- One on each side of a drone's small camera: it keeps motor vibration out of the picture, and holds the camera's tilt by friction while letting a hand change it.
- Measured outward from the camera's side face: the cage wall begins at 1.5 mm and is 2.4 mm thick, with a 5 mm hole on the tilt axis.
- An M2 screw with a thread-locking patch passes through into the camera, with a 5 mm washer under its head.
- The camera weighs 10 g; at five times gravity that is 0.5 N on the pair.
- 0 to 40 °C, sun and dust, 6,000 a year.
- No metal of camera, screw or washer may touch the wall.

Friction and damping both come from soft rubber under steady squeeze. Silicone keeps its softness over this temperature range, and the shape presses easily in a two-part mould, parted at the flange's shoulder.

The flange is 8 mm across and 1.9 mm thick in a 1.5 mm gap. The squeeze of 0.4 mm, about a fifth, is thus set by the spacing of the walls, before the screw is tightened. Whether its friction holds the tilt in hard flying is to be tested.

A 5 mm spigot fills the hole and keeps the screw central, with a 2.1 mm bore for the M2 thread. It is 2.8 mm long in a 2.4 mm wall, so the washer lands on silicone, 0.4 mm off the metal. Only the silicone stops the screw, and tightened hard it would pull the washer, which is just as wide as the hole, against the hole's metal edge or into it. With the walls in place, it is therefore turned only until the washer touches the silicone, and its thread-locking patch keeps it there. A 0.3 mm chamfer leads the spigot into the hole.

CAD program (build123d, mm):

```python
"""Camera damper. Its flange is squeezed between camera and cheek (the cage wall), and its friction keeps the tilt.
The origin is on the wall's inner face, 1.5 mm out from the camera's side face, and z points outward. CHEEK_IN is measured from the camera's middle."""

from build123d import *

CHEEK_IN = 11
DAMPER_D, DAMPER_FLANGE, DAMPER_LENGTH, DAMPER_BORE, DAMPER_SQUEEZE = 5, 8, 4.3, 2.1, 0.4
CAMERA = 19
ON_FOOT = (Align.CENTER, Align.CENTER, Align.MIN)
HANGING = (Align.CENTER, Align.CENTER, Align.MAX)

with BuildPart() as damper:
    Cylinder(DAMPER_FLANGE / 2, CHEEK_IN - CAMERA / 2 + DAMPER_SQUEEZE, align=HANGING)
    Cylinder(DAMPER_D / 2, DAMPER_LENGTH - (CHEEK_IN - CAMERA / 2), align=ON_FOOT)
    chamfer(damper.edges().sort_by(Axis.Z)[-1], 0.3)
    Hole(DAMPER_BORE / 2)

result = damper.part
```
